Everything in the drone's rotor motor is built on this piece: it holds the winding still and the shaft true. Heights are above the arm's mounting face, on the motor's axis.

The mount has a 25 mm bore and takes four M4 screws from below, on a 34 mm circle. Two 6900 bearings, 10 x 22 x 6, occupy heights 0 to 6 and 18 to 24, with a 12 mm spacer between their inner rings. The stator has a 26 mm bore and sits from 9 to 24. Its windings hang 2.5 lower, outside radius 19. The bell turns just above 24.

The propeller pulls the shaft up with 88 N, which the lower bearing must pass to you. The upper one is pressed in by both rings until it meets the spacer. Motor torque peaks at 2.7 N m. Air, dust and damp pass through. Make 6,000 a year.

Two bearing seats, a stator seat and a pilot, all round one axis, make this a lathe part. I turn it from 6061 bar in two set-ups, anodise it with the fits masked, and tap the screw holes in a jig.

A foot 44 mm across and 6 thick gives the M4 threads their depth. A 24.9 mm pilot, 1.5 high, centres it in the mount. Above stands a tower with about 2 mm of wall. Its outside is 25.96 mm, which leaves a film of adhesive for the stator, and a step at height 9 sets the stator's place.

The bearing seats are 21.99 mm, a light press of 0.01 mm. Aluminium outgrows the bearings' steel by that much once the motor warms by about 40 °C, so the outer rings are also set in retaining compound. The lower bearing goes in from below against a shoulder, so the propeller's pull seats it. The upper seat is 0.3 mm deeper than its bearing. That bearing therefore stops on the spacer and not on the housing. The spacer hands the push on to the lower inner ring, so a flat plug must stand under both rings of the lower bearing while the upper one is pressed in. Then no assembly force crosses the balls.

CAD program (build123d, mm):

```python
"""Motor base. z = 0 is the arm's axis, 18 below the mounting face from which the brief measures heights."""

from math import radians, tan
from build123d import *

ARM_ANGLES = range(0, 360, 60)
PLATFORM_Z = 18
MOTOR_BOLT_R = 17
BASE_D = 44
BASE_T = 6
STATOR_BORE = 26
STATOR_Z = 27
STATOR_H = 15
BEARING_D = 22
BEARING_W = 6
SEAT_RELIEF = 0.3  # under the upper bearing, which is pressed by both rings until it meets the spacer; the lower one takes the thrust
TOWER_TOP = STATOR_Z + STATOR_H
PILOT_D = 25
PILOT_H = 1.5


def slope(angle):
    return tan(radians(angle))


def point(place, *xyz):
    return (place * Pos(*xyz)).position


def rod(d, a, b, draft=0):
    """A round bar from a to b, d across at a, that narrows by its draft."""
    a, b = Vector(a), Vector(b)
    length, plane = (b - a).length, Plane(a, z_dir=b - a)
    return Solid.make_cone(d / 2, d / 2 - length * slope(draft), length, plane) if draft else Solid.make_cylinder(d / 2, length, plane)


def post(d, z0, z1, at=(0, 0), draft=0):
    x, y = tuple(at)[:2]
    return rod(d, (x, y, z0), (x, y, z1), draft)


def outline(points, plane=Plane.XY):
    """A face through (u, v) corners; a third number rounds that corner."""
    face = Face(Wire.make_polygon([(p[0], p[1], 0) for p in points]))
    for p in points:
        if len(p) > 2 and p[2] > 0:
            face = face.fillet_2d(p[2], [face.vertices().sort_by_distance((p[0], p[1], 0))[0]])
    return plane * (face if face.normal_at().Z > 0 else -face)


def cut(*tools):
    add(list(tools), mode=Mode.SUBTRACT)


def around(spots, angles=ARM_ANGLES):
    return [tuple(point(Rot(0, 0, a), x, y, 0))[:2] for a in angles for x, y in spots]


MOTOR_SCREWS = around([(MOTOR_BOLT_R, 0)], (45, 135, 225, 315))  # four M4 on a 34 circle


def motor_base_profile():
    z, r, seat, lip = PLATFORM_Z, BEARING_D / 2 - 0.005, STATOR_BORE / 2 - 0.02, BEARING_D / 2 - 1.25
    foot, pilot, floor = z - PILOT_H, PILOT_D / 2 - 0.05, TOWER_TOP - BEARING_W - SEAT_RELIEF
    outside = [(pilot - 0.4, foot), (pilot, foot + 0.4), (pilot, z), (BASE_D / 2 - 0.5, z), (BASE_D / 2, z + 0.5), (BASE_D / 2, z + BASE_T - 0.5), (BASE_D / 2 - 0.5, z + BASE_T),
               (seat + 1.5, z + BASE_T), (seat + 1.5, STATOR_Z), (seat, STATOR_Z), (seat, TOWER_TOP - 0.5), (seat - 0.5, TOWER_TOP)]
    inside = [(r + 0.3, TOWER_TOP), (r, TOWER_TOP - 0.3), (r, floor), (lip, floor), (lip, z + BEARING_W), (r, z + BEARING_W), (r, foot + 0.3), (r + 0.3, foot)]
    return outside, inside


outside, inside = motor_base_profile()
with BuildPart() as base:
    revolve(outline(outside + inside, Plane.XZ), Axis.Z)
    cut(*[post(4, PLATFORM_Z - 1, PLATFORM_Z + BASE_T + 1, at) for at in MOTOR_SCREWS])

result = base.part
```
